- Wheel centre for a toy robot; two are fitted, 120,000 a year.
- Positions run outward from the robot's middle plane, in mm.
- Axle: steel, 3 diameter, knurled to 3.1, ends at 40.8. The hub is pushed on by a hand press and must stay for good.
- Axle bearing: a 6.4 boss that ends at 33.0. Behind it stands a housing 17 across, up to 29.8, and a flat wall at 24, on which a pin boss 4.3 across, centred 13 from the axle, reaches 25.8. None may rub.
- Tyre: soft rubber, 55 outside, from 25 to 46, about 2.5 thick, stretched on by hand. It must not creep off sideways when the robot turns.
- Loads: 35 N on the tyre's middle, at 35.5, and 80 mN·m.
- The outer face is seen, and must give small fingers and hair nothing to catch in.

A knurl pressed into stiff plastic can crack it months later, so I take polypropylene, which yields instead. The boss is 7.2 mm across with a 2.9 mm bore, 0.2 mm tight on the knurl over 6.7 mm: its 7.5 mm less a 0.5 mm lead-in and the 0.3 mm chamfer on the axle's end. It begins at 33.3, clear of the bearing.

The rest is a cup, open inward, so that it passes over the clutch housing. Its rim is 50.2 mm across. A ridge 4 mm wide and 0.6 mm high round the middle keeps the tyre from creeping, and a step at the outer edge takes the tyre's side wall.

The outer face is a closed disc, 2 mm thick, with nothing to catch in. Six ribs, 1 mm thick, tie boss, disc and rim together behind it, since the load sits well inside the disc.

The mould parts on the ridge. Both sides of the rim fall away from there, and the tyre hides the gate.

The model, in CadQuery:

```python
"""Hub."""

import math
import cadquery as cq

WALL, THIN = 2, 1.6  # outer disc, rim
DRAFT, FINE = 1, 0.6  # degrees: in the bore's blind end, and twice that on the ridge's crest; on rim and ribs
GAP = 0.2  # small steps in radius that give the inside its draft
TYRE_IN = 25
TYRE_W = 21
HUB_R = 22.5
RIM_R = 25.1
HUB_FOOT = 33.3
HUB_RIDGE = (4, 0.6)
TIGHT = 0.1
AXLE_D = 3
AXLE_TO = 40.8
BEARING_D = 6


def slope(degrees):
    return math.tan(math.radians(degrees))


def turned(*points):
    """Revolves an outline of (radius, z) about z."""
    return cq.Workplane("XZ").polyline(points).close().revolve(360, (0, 0), (0, 1))


def rim_outline():
    """The hub's rim: each side has draft from a ridge in the middle, which keeps the tyre on; a rebate takes the tyre's side wall."""
    middle, face, (wide, high) = TYRE_IN + TYRE_W / 2, TYRE_IN + TYRE_W, HUB_RIDGE
    edge, crest = RIM_R - (TYRE_W - wide) / 2 * slope(FINE), RIM_R + high * (1 - slope(2 * DRAFT))
    return [(edge, TYRE_IN), (RIM_R, middle - wide / 2), (crest, middle - high), (RIM_R + high, middle), (crest, middle + high),
            (RIM_R, middle + wide / 2), (edge, face - WALL), (HUB_R, face - WALL), (HUB_R, face)]


face, inner, boss = TYRE_IN + TYRE_W, RIM_R - THIN - GAP, BEARING_D / 2 + 0.6
hub = turned(*rim_outline(), (0, face), (0, HUB_FOOT), (boss, HUB_FOOT), (boss + GAP, face - WALL), (HUB_R - WALL, face - WALL),
             (HUB_R - WALL + GAP, face - WALL - THIN), (inner - GAP, face - WALL - THIN), (inner + 0.1, TYRE_IN))

rib = (
    cq.Workplane("XY", origin=(0, 0, HUB_FOOT + 3))
    .rect(2 * inner + 1, 1)
    .extrude(face - WALL - HUB_FOOT - 3, taper=-FINE)
)
for turn in (0, 60, 120):
    hub = hub.union(rib.rotate((0, 0, 0), (0, 0, 1), turn))

# axle bore, with a lead-in at its mouth and a narrower blind end
bore_r, end_r, lead = (AXLE_D - TIGHT) / 2, (AXLE_D - 1) / 2, 0.5
hub = hub.cut(
    turned((0, HUB_FOOT), (bore_r + lead, HUB_FOOT), (bore_r, HUB_FOOT + lead), (bore_r, AXLE_TO), (end_r, AXLE_TO),
           (end_r - (face - WALL - AXLE_TO) * slope(DRAFT), face - WALL), (0, face - WALL))
)

result = hub
```
